- Fixed half of a friction hinge between a drawer's tray and its folding screen.
- Datums: hinge axis (rearward, up) and the post's middle plane (outward).
- Tray floor: 33.4 below the axis, with M4 studs 33 and 17 in front of it, 23.5 outward. Side wall 31 outward, rear wall 15.8 behind the axis.
- Deck: top 13.4 below the axis. Its slot, 4 wide, runs from 9.9 in front of the axis to the rear edge, 17 behind, and should look filled.
- Screen frame: slit 4.5 wide.
- Shaft journal 6.85. Friction washers, 12.5 across, press on both faces with 1080 N. A 3 mm pin sits at radius 8.8, 15° below the rearward level.
- Stop: at 108° of opening, the screen's flange, whose rear face lies 6.8 from the axis, must be caught. It starts 7.5 up the screen from the axis; the screen's back is notched up to 12.
- Loads: 3.2 N m friction; 6.4 N m at the stop.
- 2,000 a year.

The 4.5 mm slit asks for a flat blade, so the post is 2.5 mm sheet on edge, with a foot bent outward onto the tray floor.

The blade is 9 mm wide and leans 11°. At deck level 6.4 N m on 32.5 mm³ gives about 200 MPa. C45 hardened to 40 HRC carries that and gives the washers a hard face. The sheet is laser-cut and bent soft, then hardened, tumbled and blackened.

A ring of 6.2 mm radius surrounds the 7 mm bore, which leaves the journal 0.15 mm of play. The pin has a 3 mm hole beside it.

Behind the axis a horn rises. Its front face lies in the plane that the flange reaches at 108°. Below it, a heel flush with the deck fills the slot to 14.1 mm behind the axis, where its rounded corner ends; the last 2.9 mm, at the tray's rear wall, stay open. So the slot doesn't look filled, as it should: the heel must run on to 15.3 mm, 0.5 mm short of the wall, with its top corner not rounded. The wall's top edge, just under the deck, then closes the rest.

The foot is 51 mm long, from 38 in front of the axis to 13 behind. A push at the stop lifts its front, where the studs are: 46 and 30 mm from the rear edge, they see less than 100 N each. Closing the screen lifts the rear instead, with the 3.2 N m of friction: only 5 and 21 mm from the front edge, the studs then see about 35 and 145 N, which M4 carries easily.

The part in CadQuery (millimetres):

```python
"""Right hinge post. A slim blade, whose foot stands on the tray floor and whose heel is flush with the deck. Behind the screen, its horn stops the screen's flange.
Origin on the hinge axis, at the sheet's inboard face, 1.25 inside its middle plane; x rearward, y up, z outward."""

from math import cos, radians, sin, sqrt, tan
import cadquery as cq

UNIT_H = 43.6
M4 = 4.5
SKIN_T = 1.2
PAN_Z = 1
PAN_TOP = 21
FLOOR_Z = PAN_Z + SKIN_T
DECK_Z = PAN_TOP + SKIN_T
LID_T = 16
LID_STOP = 108
AXIS_Z = UNIT_H - LID_T / 2
HINGE_X = 171
HINGE_T = 2.5
HINGE_BEND_R = 3.75
RING_R = 6.2
SHAFT_D = 7
PIN_D = 3
PIN_R = 8.8
PIN_ANGLE = -15
FOOT_X, FOOT_Y, FOOT_STUDS = 199.5, (-38, 13), [(194.5, -33), (194.5, -17)]
BLADE_W = 9
BLADE_LEAN = 11
HORN_L = 10.3
HORN_W = 3.5
SPUR = (14.5, -7)
POST_X = HINGE_X - HINGE_T / 2
SHELL_Z = SKIN_T - LID_T / 2


def turned(x, y, angle):
    """The point x, y turned about the axis."""
    a = radians(angle)
    return cq.Vector(x * cos(a) - y * sin(a), x * sin(a) + y * cos(a))


PIN_AT = turned(PIN_R, 0, PIN_ANGLE)


def blade_front(z):
    """Where the front edge of a hinge's blade lies at the height z, both from the axis."""
    return z * tan(radians(BLADE_LEAN)) - RING_R / cos(radians(BLADE_LEAN))


def flange(y0, y1, root, to, t, r):
    """A square bend of inside radius r on the plate's lower edge, from y0 to y1 at the height root; from the plate's inboard face, z = 0, out to z = to."""
    reach = t + r
    mid = sqrt(0.5)
    return (
        cq.Workplane("YZ", origin=(y0, 0, 0))
        .moveTo(root, 0)
        .threePointArc((root - reach * mid, reach - reach * mid), (root - reach, reach))
        .lineTo(root - reach, to)
        .lineTo(root - r, to)
        .lineTo(root - r, reach)
        .threePointArc((root - r * mid, reach - r * mid), (root, t))
        .close()
        .extrude(y1 - y0)
    )


floor, deck = FLOOR_Z - AXIS_Z, DECK_Z - AXIS_Z
root, shoulder = floor + HINGE_T + HINGE_BEND_R, deck - 4
throat, tip = (turned(y, SHELL_Z, 180 - LID_STOP) for y in (4, HORN_L))

# the ring's top runs from the blade's front edge to the horn's root
front = turned(-RING_R, 0, -BLADE_LEAN)
along = (throat - front).normalized()
horn_root = front - along * (2 * front.dot(along))

post = (
    cq.Workplane("XY")
    .polyline([
        (FOOT_Y[0], root),
        (FOOT_Y[1], root),
        (FOOT_Y[1], shoulder),
        (SPUR[0], deck),
        *[(blade_front(z) + BLADE_W, z) for z in (deck, SPUR[1])],
        SPUR,
        (tip.x + HORN_W, tip.y),
        (tip.x, tip.y),
        (throat.x, throat.y),
        (horn_root.x, horn_root.y),
    ])
    .threePointArc((0, RING_R), (front.x, front.y))
    .lineTo(blade_front(shoulder), shoulder)
    .lineTo(FOOT_Y[0], shoulder)
    .close()
    .extrude(HINGE_T)
)
post = (
    post.edges("|Z")
    .filter(lambda e: root + 1 < e.Center().y < 0 and e.Center().x < FOOT_Y[1] - 1
            or e.Center().y > deck + 1 and e.Center().x > tip.x + 1)
    .fillet(1.5)
)
post = (
    post.edges("|Z")
    .filter(lambda e: e.Center().x > 0 and 0 < e.Center().y < RING_R / 2
            or e.Center().x > FOOT_Y[1] + 1 and e.Center().y < deck + 1)
    .fillet(1)  # the horn's throat, and the heel
)

post = post.union(flange(*FOOT_Y, root, FOOT_X - POST_X, HINGE_T, HINGE_BEND_R))
post = post.cut(cq.Workplane("XY").circle(SHAFT_D / 2).extrude(HINGE_T))
post = post.cut(cq.Workplane("XY").center(PIN_AT.x, PIN_AT.y).circle(PIN_D / 2).extrude(HINGE_T))
post = post.cut(
    cq.Workplane("XZ", origin=(0, floor, 0))
    .pushPoints([(y, x - POST_X) for x, y in FOOT_STUDS])
    .circle(M4 / 2)
    .extrude(HINGE_T, both=True)
)

result = post
```
